Side plate of the fork that holds a steered wheel's kingpin; one in front of and one behind each fork, 1200 a year.

- Datum: kingpin axis at axle height. Distances run inboard and up or down.
- Axle beam, 50 mm square with 34 mm flat sides, ends 70 inboard. A 10 mm web closes it, from 70 to 60.
- Two ears, 50 wide and 12 thick, reach from the web past the kingpin: 42 to 54 up, 38.5 to 50.5 down.
- Between the ears a knuckle turns; its corners sweep a radius of 37.
- A steering arm, 12 thick at axle height, crosses the rear plate's plane and comes to 58 inboard at full lock.
- Kerb load: 4.6 kN upward on the upper ear at the kingpin.
- Wet and gritty.

Without side plates the upper ear would bend over the 60 mm from kingpin to web: 4.6 kN x 60 / 1200 mm³ = 230 MPa. The cheek is welded along the ears' edges up to 32 mm from the kingpin, which cuts that to 123 MPa.

It can't reach further. In its plane, 25 mm from the kingpin, the knuckle's corners come to 27 mm, which leaves 5. Between the ears the plate is cut back to a throat at 60 mm, level with the web's face, so the steering arm passes with 2 mm to spare. That is tight, and relies on the steering's end stops.

Inboard it laps the beam by 55 mm and tapers to the height of the beam's flat side, so stiffness fades out instead of ending at a step. Apart from the four at the tips, corners have radii of 8 and 10 mm.

It is 6 mm S355, laser cut. The outline is flat, so the same piece fits front and rear, left and right.

The model, in CadQuery:

```python
"""Yoke cheek, drawn lying flat. The origin is the kingpin's axis at axle height; inboard is -x, up is y, and z runs through the plate."""

import cadquery as cq

BEAM, BEAM_WALL, BEAM_HALF = 50, 4, 265
KINGPIN_X = 335
WEB_T, EAR_T, CHEEK_T, CHEEK_LAP = 10, 12, 6, 55
KNUCKLE_H = 76
THRUST_T = 4
END_FLOAT = 0.5

EAR_UNDER, EAR_OVER = -KNUCKLE_H / 2 - END_FLOAT, KNUCKLE_H / 2 + THRUST_T  # the yoke's inner faces, from the axle
YOKE_REACH = KINGPIN_X - BEAM_HALF
KINGPIN_LOW, KINGPIN_HIGH = EAR_UNDER - EAR_T, EAR_OVER + EAR_T
CHEEK_TIP, CHEEK_THROAT, CHEEK_TAIL = -32, (WEB_T - YOKE_REACH, 12), (-YOKE_REACH - CHEEK_LAP, BEAM / 2 - 2 * BEAM_WALL)

# (x, y, corner radius)
YOKE_CHEEK = [
    (CHEEK_TAIL[0], -CHEEK_TAIL[1], 8),
    (-YOKE_REACH, KINGPIN_LOW, 8),
    (CHEEK_TIP, KINGPIN_LOW, 0),
    (CHEEK_TIP, EAR_UNDER, 0),
    (CHEEK_THROAT[0], -CHEEK_THROAT[1], 10),
    (*CHEEK_THROAT, 10),
    (CHEEK_TIP, EAR_OVER, 0),
    (CHEEK_TIP, KINGPIN_HIGH, 0),
    (-YOKE_REACH, KINGPIN_HIGH, 8),
    (*CHEEK_TAIL, 8),
]

part = cq.Workplane("XY").polyline([(x, y) for x, y, _ in YOKE_CHEEK]).close().extrude(CHEEK_T)
for x, y, radius in YOKE_CHEEK:
    if radius:
        part = part.edges("|Z").edges(cq.selectors.NearestToPointSelector((x, y, CHEEK_T / 2))).fillet(radius)

result = part
```
